A film carriage comes down to the floor at 85 mm/s. Design the moving guard beneath it that senses a foot.

Datum: x left, y rearward, z up from the floor, carriage at its lowest.

- Hinge: a bar 57 mm long across x 0, axis y 929, z 28, with an 8 mm bush 5 mm long at each end.
- Behind the bar, the carriage's upright plate has its front face at y 936; use it as the rest stop. Its lower edge is at z 36, and at z 21 behind the bar.
- Switch plunger: at x 20, y 995, tip at z 14. It opens after 2 mm, and the carriage stops 4 mm later.
- Cover the carriage base, which reaches x 180, and a reel 250 across, centred on x -77, y 1,110.
- A screw head under the reel's centre, at z 30.5, ends the swing. Stay below it.
- The robot's frame passes at y 915 within x ±44, and reaches y 934 at most outside that.

A touch at the rear edge should lift it with under 10 N. 150 a year.

A light touch needs a light plate: 4 mm aluminium 5052 weighs about 1 kg, and steel would be nearly three times that. It is laser cut, and two ears are folded up and then drilled in line for the bushes.

The tray lies at z 10 to 14, under the plunger's tip. It reaches x 195, and a 130 mm radius round the reel's centre gives 5 mm beyond the largest reel. The ears' rear edges lean on the upright plate at y 936, so the tray hangs level. Their front edges stop at y 921, 6 mm from the frame.

The hinge is at the front, so the plate can't cock. The rear edge, 311 mm away, lifts with about 7 N: 5 N for the plate's weight, and 2 N for a plunger spring taken as 10 N. It has risen 9 mm when the switch opens. It can rise 28 mm in all, so 18 mm is left for the 4 mm of stopping.

Close to the hinge this fails. Nearer than about 70 mm, the swing ends before the carriage stops, and the front corner needs some 70 N. At that corner the swing ends 2 mm too soon, and the lift squeezes the foot by as much; a warning won't spare it. So the frame's designer is asked for a fixed skirt on each side, to keep feet from reaching that strip sideways: at x ±225, from y 890 back to y 1,000, and from z 15 to z 150. The tray passes 30 mm inside them. A foot from behind lifts the tray with its instep first, farther from the hinge. The robot mustn't run without these skirts.

The model, in CadQuery:

```python
"""Crush plate."""

import cadquery as cq

EDGE_BREAK = 0.3  # sheet and plate that a hand meets have their cut edges brushed
TROLLEY_Y = (885, 941)
TROLLEY_T = 5
CRUSH_Z = 10
CRUSH_T = 4
CRUSH_GAP = 0.5
KNUCKLE = (57, 14)
CRUSH_AXIS = (TROLLEY_Y[1] - TROLLEY_T - KNUCKLE[1] / 2, 28)
CRUSH_BUSH_D = 8
REEL_AT = (-77, 1110)
CRUSH_R = 130  # the crush plate reaches so far round the spindle

# Hinged at its front, so it can't cock, and reaching 5 beyond the largest reel. Its two ears lean on the carriage's upright plate.
# 7 N at its rear edge and 70 N at its front corner lift it; the switch has opened after a third of its swing.
(y, z), half, (reel_x, reel_y) = CRUSH_AXIS, KNUCKLE[0] / 2 + CRUSH_GAP + CRUSH_T, REEL_AT
front, web, root, flat, top = y - 8, TROLLEY_Y[1] - TROLLEY_T, y + 16, half - 2.5 * CRUSH_T - 1, z + 32

# x, y and corner radius
tray = [
    (flat, root, 0),
    (flat, root + 5, 0),
    (190, 960, 15),
    (195, 1035, 15),
    (140, 1135, 15),
    (-10, reel_y + CRUSH_R, 60),
    (reel_x - CRUSH_R, reel_y + CRUSH_R, CRUSH_R),
    (reel_x - CRUSH_R, 1040, 60),
    (-90, root + 5, 15),
    (-flat, root + 5, 0),
    (-flat, root, 0),
]

# Folded ears
channel = (
    cq.Workplane("XY", origin=(0, front, CRUSH_Z))
    .box(2 * half, root - front, top - CRUSH_Z, centered=(True, False, False))
    .edges("|Y and <Z")
    .fillet(2.5 * CRUSH_T)
)
inside = (
    cq.Workplane("XY", origin=(0, front, CRUSH_Z + CRUSH_T))
    .box(2 * (half - CRUSH_T), root - front, top - CRUSH_Z - CRUSH_T, centered=(True, False, False))
    .edges("|Y and <Z")
    .fillet(1.5 * CRUSH_T)
)
behind = (
    cq.Workplane("YZ")
    .polyline([(web, top), (web, z + 6), (root, z + 2), (root, top)])
    .close()
    .extrude(half, both=True)
)
slope = (
    cq.Workplane("YZ")
    .polyline([(front, z + 8), (front + 5, top), (front, top)])
    .close()
    .extrude(half, both=True)
)
ears = channel.cut(inside).cut(behind).cut(slope)

# Flat tray
sheet = (
    cq.Workplane("XY", origin=(0, 0, CRUSH_Z))
    .polyline([(px, py) for px, py, r in tray])
    .close()
    .extrude(CRUSH_T)
)
for px, py, r in tray:
    if r:
        corner = cq.selectors.NearestToPointSelector((px, py, CRUSH_Z + CRUSH_T / 2))
        sheet = sheet.edges(corner).fillet(r)

# Break every cut edge: all but the straight ones across the thickness and along the bends
plate = (
    ears.union(sheet)
    .edges()
    .filter(
        lambda e: e.geomType() != "LINE"
        or min(abs(e.Length() - CRUSH_T), abs(e.Length() - (root - front))) > 1e-3
    )
    .chamfer(EDGE_BREAK)
)

# Bush holes
bushes = (
    cq.Workplane("YZ", origin=(-half, y, z))
    .circle((CRUSH_BUSH_D + 0.3) / 2)
    .extrude(2 * half)
)

result = plate.cut(bushes)
```
